This link joins two parallel pivots, 490 mm apart, in the linkage that keeps a surgical tool on its incision. Datum: one pivot axis on the link's back face.

- At each pivot a 62 mm hub meets the back face. Its 42 mm bearing stands 2 mm proud and centres the link. Four M4 screws on a 53 mm circle enter the hub from the link's side.
- Inside the link a 65 mm pulley turns about each pivot, 5 to 18 mm above the back face. A 10 mm wide steel belt joins the two, with its runs 31 to 32 mm from the centreline. The harness comes out of the pivots' hollow axles above the pulleys.
- The harness crosses from pivot to pivot, past an 84 × 46 mm servo board held by M3 screws 48 mm apart.
- A separate cover with a 2.5 mm roof closes the open side, held by M4 screws.
- At one end of travel a fixed member stands 45 mm from the centreline.
- Loads: 69 N m in the link's plane and 24 N m of twist.
- Needed: 80 a year.

Twist decides the form. As an open channel the link would turn about 12° under 24 N m: 24,000 × 490 / (26,000 × 2,140). Closed by its cover it becomes a box, so I give it eight M4 posts in two rows to tie the cover down. They stand 21 mm from the centreline, because the belt runs between them and the rims.

Milling from 6061-T6 bar makes floor, rims and posts in one piece. The link is 76 mm wide, which leaves 2 mm round the pulleys and 7 mm to the fixed member, and 22 mm high. The floor is 4 mm and the rims 3.5 mm. In-plane bending stays below 10 MPa, even beside the bearing holes.

The 42.04 mm holes sit directly on the bearings, so the pivot distance doesn't depend on screws. Countersunk heads clear the pulleys, which turn 1 mm above the floor. Two low posts lift the board 3 mm off it.

The part in CadQuery (millimetres):

```python
"""Long link. One pivot's axis is z; the back face lies at z = 62, and the open side looks toward +z."""

import math
import cadquery as cq

BOARD_HOLES = [(-24, 0), (24, 0)]
LONG_L = 490
LONG_Z = 62
LONG_TOP = 84
LONG_R = 38
LONG_POSTS = [(x, y) for x in (55, 165, 275, 435) for y in (-21, 21)]
LONG_BOARD = 340
HUB_PULLEY_PCD = 53
LINK_BEARING_D = 42


def polar(pcd, count, start=45):
    return [(pcd / 2 * math.cos(a), pcd / 2 * math.sin(a)) for a in (math.radians(start + 360 * k / count) for k in range(count))]


def moved(points, x, y):
    return [(p[0] + x, p[1] + y) for p in points]


def level(z):
    return cq.Workplane("XY", origin=(0, 0, z))


LONG_FLOOR = LONG_Z + 4
LONG_BOARD_Z = LONG_Z + 7

ends = [(0, 0), (LONG_L, 0)]
board_holes = moved(BOARD_HOLES, LONG_BOARD, 0)
screws = [p for end in ends for p in moved(polar(HUB_PULLEY_PCD, 4), *end)]

# Tray with two round ends
link = (
    level(LONG_Z)
    .center(LONG_L / 2, 0)
    .slot2D(LONG_L + 2 * LONG_R, 2 * LONG_R)
    .extrude(LONG_TOP - LONG_Z)
    .faces("<Z")
    .edges()
    .fillet(4)
)
pocket = (
    level(LONG_FLOOR)
    .center(LONG_L / 2, 0)
    .slot2D(LONG_L + 2 * (LONG_R - 3.5), 2 * (LONG_R - 3.5))
    .extrude(LONG_TOP - LONG_FLOOR)
)
link = link.cut(pocket)

# Posts and board standoffs
link = link.union(level(LONG_FLOOR).pushPoints(LONG_POSTS).circle(9 / 2).extrude(LONG_TOP - LONG_FLOOR))
link = link.union(level(LONG_FLOOR).pushPoints(board_holes).circle(7 / 2).extrude(LONG_BOARD_Z - LONG_FLOOR))

# Bearing seats, and holes for M4 screws to ISO 10642
link = link.copyWorkplane(level(LONG_FLOOR)).pushPoints(ends).hole(LINK_BEARING_D + 0.04)
link = link.copyWorkplane(level(LONG_FLOOR)).pushPoints(screws).cskHole(4.5, 9, 90)

# Plain holes; one at a thread's major diameter is tapped.
link = link.copyWorkplane(level(LONG_TOP)).pushPoints(LONG_POSTS).hole(4, 12)
link = link.copyWorkplane(level(LONG_BOARD_Z)).pushPoints(board_holes).hole(3)

result = link
```
